This block stands upright on the front of a wall lamp's box. It holds the arm's swivel above and the cord's cover below, and leads the wires back into the box. Datum: its underside, on the swing axis, z up; the box's face is 9.5 mm behind the axis.

- Box holes: 4.5 mm at z = 6, 12.7 mm wire port at z = 29, 5.5 mm at z = 74.
- Swivel barrel: spigot 14.45 mm, 24 mm long, its shoulder at z = 81. A 3.6 mm hole in it faces the box at z = 74; the barrel must not turn. Spring and nut, up to 14 mm across, hang below it to z = 39. Wires leave at z = 35.
- Cover's collar: spigot 11.05 mm, up to z = 14, pressed in.
- Cord grip: a 12 mm ring at z = 14 to 22, tightened from behind.

Loads: 10.4 N·m forward tipping at the swivel; on the collar 156 N down, or 16 N·m from a knock on the cover. Dry indoor use; 3,000 a year.

Everything lies on one axis or opens toward the box, so a length of 19.05 mm square free-cutting steel bar does the job with little milling. It is sawn, faced to 81 mm, and drilled and reamed from both ends.

The upper seat is 14.5 mm, a slip fit for the barrel, and runs 44 mm deep so that spring and nut fit too. That leaves 2.3 mm of wall at the flats. The foot is reamed to 11 mm, which gives the collar's spigot 0.05 mm of press.

A slot in the back, 15 mm wide and 16 mm deep, runs from z = 10.5 to 40. It opens the wires' way to the port and gives access to the cord grip. Its ends are round, as the cutter leaves them, and 3 mm of metal stays in front, or 2.3 mm where the slot meets the upper seat.

Two tapped holes face the box: M4 at the foot and M5 at z = 74. A dog-point set screw in the upper one can lock the barrel and serve as a stud for a nut in the box. A knock on the cover toward the wall pulls it hardest, with about 16 N·m / 74 mm = 216 N.

CAD program (CadQuery, mm):

```python
"""Pivot block."""

from math import radians, tan
import cadquery as cq

DRILL_POINT = 140
BLOCK_W, BLOCK_H, BLOCK_EDGE = 19.05, 81, 0.3
SEAT_D, SEAT_DEPTH, SEAT_EDGE = 14.5, 44, 0.2
SEAT_DRILL, SEAT_DRILLED = 14, 46
FOOT_D = 11
FOOT_DEPTH = 14
SLOT_W, SLOT_DEPTH, SLOT_Z = 15, 16, (18, 32.5)  # open wireway in the back, between the centres of its round ends
FIX_D = 4
FIX_Z = 6
LOCK_D = 5
LOCK_DROP = 7


def point_length(d):
    return d / 2 / tan(radians(DRILL_POINT / 2))


block = (
    cq.Workplane("XY")
    .box(BLOCK_W, BLOCK_W, BLOCK_H, centered=(True, True, False))
    .faces("|Z")
    .edges()
    .chamfer(BLOCK_EDGE)
    .faces("<Z")
    .workplane()
    .cskHole(FOOT_D, FOOT_D + 2 * SEAT_EDGE, 90, FOOT_DEPTH)
    .faces(">Z")
    .workplane()
    .cskHole(SEAT_D, SEAT_D + 2 * SEAT_EDGE, 90, SEAT_DEPTH)
)

seat_drill = (
    cq.Workplane("XZ", origin=(0, 0, BLOCK_H))
    .polyline([
        (0, 0),
        (SEAT_DRILL / 2, 0),
        (SEAT_DRILL / 2, -SEAT_DRILLED),
        (0, -SEAT_DRILLED - point_length(SEAT_DRILL)),
    ])
    .close()
    .revolve(360, (0, 0, 0), (0, 1, 0))
)

wireway = (
    cq.Workplane("XZ", origin=(0, BLOCK_W / 2, 0))
    .center(0, sum(SLOT_Z) / 2)
    .slot2D(SLOT_Z[1] - SLOT_Z[0] + SLOT_W, SLOT_W, 90)
    .extrude(SLOT_DEPTH)
)

cross_holes = (
    cq.Workplane("XZ")
    .moveTo(0, FIX_Z)
    .circle(FIX_D / 2)
    .moveTo(0, BLOCK_H - LOCK_DROP)
    .circle(LOCK_D / 2)
    .extrude(-BLOCK_W)
)

result = block.cut(seat_drill).cut(wireway).cut(cross_holes)
```
